Indoors on a bench, this shaft turns a coil winder's arbor and counting disc at up to 3,000 rpm. From the head's mid-plane, two shielded 20 x 32 x 7 mm bearings have their inner faces at 59 mm on the belt side and 60 mm on the arbor side; a pulley bored 12 mm (key 4 x 4 x 16 mm, middle at 86 mm) and the arbor's 12 mm socket, 26 mm deep with an M5 screw at 87 mm, both start at 76 mm; the disc's hub, bored 24 mm, has an M4 set screw 5.5 mm toward the arbor. Worst loads are 67 N of wire and bobbin at 215 mm, about 160 N of belt pull at 93 mm and 3.4 N m; a 3 kg bobbin at 196 mm must not whirl, and 2,000 are needed a year.

Stiffness decides here, not strength. At the flat under the arbor's screw, 67 N x 133 mm = 8.9 N m gives about 60 MPa, which C45 carries easily.

- The body is 24 mm, twice as stiff as 20 mm would be. I estimate whirling at 3,800 rpm, still to be tested.
- Beside each bearing the body drops to 22.5 mm for 1.5 mm, so it bears on the inner ring and stays clear of the shield.
- Outside the 20 mm seats the shaft is 19.8 mm, so the bearings slide on freely until they reach their seats. The ends of these lands, at 76 mm, stop pulley and arbor.
- The arbor's nose is 24 mm long, so it cannot touch the bottom of the 26 mm socket.
- Flats 1 mm deep lie under both screws, so their burrs do not jam hub or arbor.

It is turned, milled for key and flats, and ground between its own centres, which keeps the seats on one axis.

The part in FreeCAD (millimetres):

```python
"""Spindle. Pulley end, two ground 6804 seats, the body that carries the disc, and the nose for the arbor.

z runs from the head's mid-plane toward the arbor; the places named _Y are counted along it.
"""

from math import radians, tan

import FreeCAD as App
import Part
from FreeCAD import Vector

SLIP = 0.03
SEAT = 0.01
LEAD_IN = 0.5
BEARING_6804 = (20, 32, 7)
WAVE_T = 1  # fitted height of the wave washer between the belt-side bearing and its cap
CAP_Y = 69
CAP_SPIGOT = 2
NOSE_D, JOURNAL_D, SPINDLE_D, ABUTMENT = 12, BEARING_6804[0], 24, (22.5, 1.5)  # the abutments clear the bearings' shields
SHOULDER_Y = (-CAP_Y + CAP_SPIGOT + WAVE_T + BEARING_6804[2], CAP_Y - CAP_SPIGOT - BEARING_6804[2])
SPINDLE_Y, SPINDLE_CENTRE, LAND_Y = (-94.5, 100), 3, 76  # pulley and arbor stop on the lands outside the bearings
SPINDLE_SEATS = [(NOSE_D - SLIP, -LAND_Y), (JOURNAL_D - 0.2, SHOULDER_Y[0] - BEARING_6804[2]), (JOURNAL_D + SEAT, SHOULDER_Y[0]),
                 (ABUTMENT[0], SHOULDER_Y[0] + ABUTMENT[1]), (SPINDLE_D - SLIP, SHOULDER_Y[1] - ABUTMENT[1]), (ABUTMENT[0], SHOULDER_Y[1]),
                 (JOURNAL_D + SEAT, SHOULDER_Y[1] + BEARING_6804[2]), (JOURNAL_D - 0.2, LAND_Y),
                 (NOSE_D - SLIP / 2, SPINDLE_Y[1])]  # diameter and end
FLAT_DEPTH, FLAT_L = 1, 10  # under the screws of the disc's hub and the arbor
ARBOR_SCREW_Y, ARBOR_SCREW_TURN = 87, 75  # its angle counts from the key
DISC_T = 1
HUB_L = 10
KEYS = {12: (4, 2.5, 1.8), 16: (5, 3, 2.3)}  # DIN 6885: width, depth in shaft, depth in hub
KEY_Y, KEY_L = -86, 16
ORIGIN, Y_AXIS, Z_AXIS = Vector(0, 0, 0), Vector(0, 1, 0), Vector(0, 0, 1)


def section(*points):
    """A half section (radius, z) to revolve about z."""
    corners = [Vector(r, 0, z) for r, z in points]
    return Part.Face(Part.makePolygon(corners + corners[:1]))


def stepped(start, *steps, lead=LEAD_IN):
    """The half section of a shaft: each step is (diameter, where it ends); both ends have a lead-in."""
    points, z = [], start
    for d, end in steps:
        points += [(d / 2, z), (d / 2, end)]
        z = end
    first, last = points[0][0], points[-1][0]
    return section((0, start), (first - lead, start), (first, start + lead), *points[1:-1],
                   (last, z - lead), (last - lead, z), (0, z))


def centre_hole(mouth):
    """A 60 degree lathe centre, down from z = 0."""
    return Part.makeCone(mouth / 2, 0, mouth / 2 / tan(radians(30)), ORIGIN, Vector(0, 0, -1))


def keyseat(d):
    """The DIN 6885 seat in a shaft's pulley end, on its +x side and open at the end."""
    width, depth, _ = KEYS[d]
    x, r = d / 2 - depth, width / 2
    bottom, top = KEY_Y - 1.5 * KEY_L, KEY_Y + KEY_L / 2
    left, right = Vector(x, -r, top - r), Vector(x, r, top - r)
    sides = Part.makePolygon([left, Vector(x, -r, bottom), Vector(x, r, bottom), right])
    end = Part.Arc(right, Vector(x, 0, top), left).toShape()
    return Part.Face(Part.Wire(sides.Edges + [end])).extrude(Vector(depth, 0, 0))


def flat(d, z):
    """The cutter for a set screw's flat, on the +x side of a shaft and centred on z."""
    return Part.makeBox(2 * FLAT_DEPTH, SPINDLE_D, FLAT_L,
                        Vector(d / 2 - FLAT_DEPTH, -SPINDLE_D / 2, z - FLAT_L / 2))


spindle = stepped(SPINDLE_Y[0], *SPINDLE_SEATS).revolve(ORIGIN, Z_AXIS, 360)
spindle = spindle.cut(keyseat(NOSE_D))
spindle = spindle.cut([
    centre_hole(SPINDLE_CENTRE).rotated(ORIGIN, Y_AXIS, 180).translated(Vector(0, 0, SPINDLE_Y[0])),
    centre_hole(SPINDLE_CENTRE).translated(Vector(0, 0, SPINDLE_Y[1])),
])
spindle = spindle.cut([
    flat(SPINDLE_D, (DISC_T + HUB_L) / 2),
    flat(NOSE_D, ARBOR_SCREW_Y).rotated(ORIGIN, Z_AXIS, -ARBOR_SCREW_TURN),
])

result = spindle
Part.show(result)
```
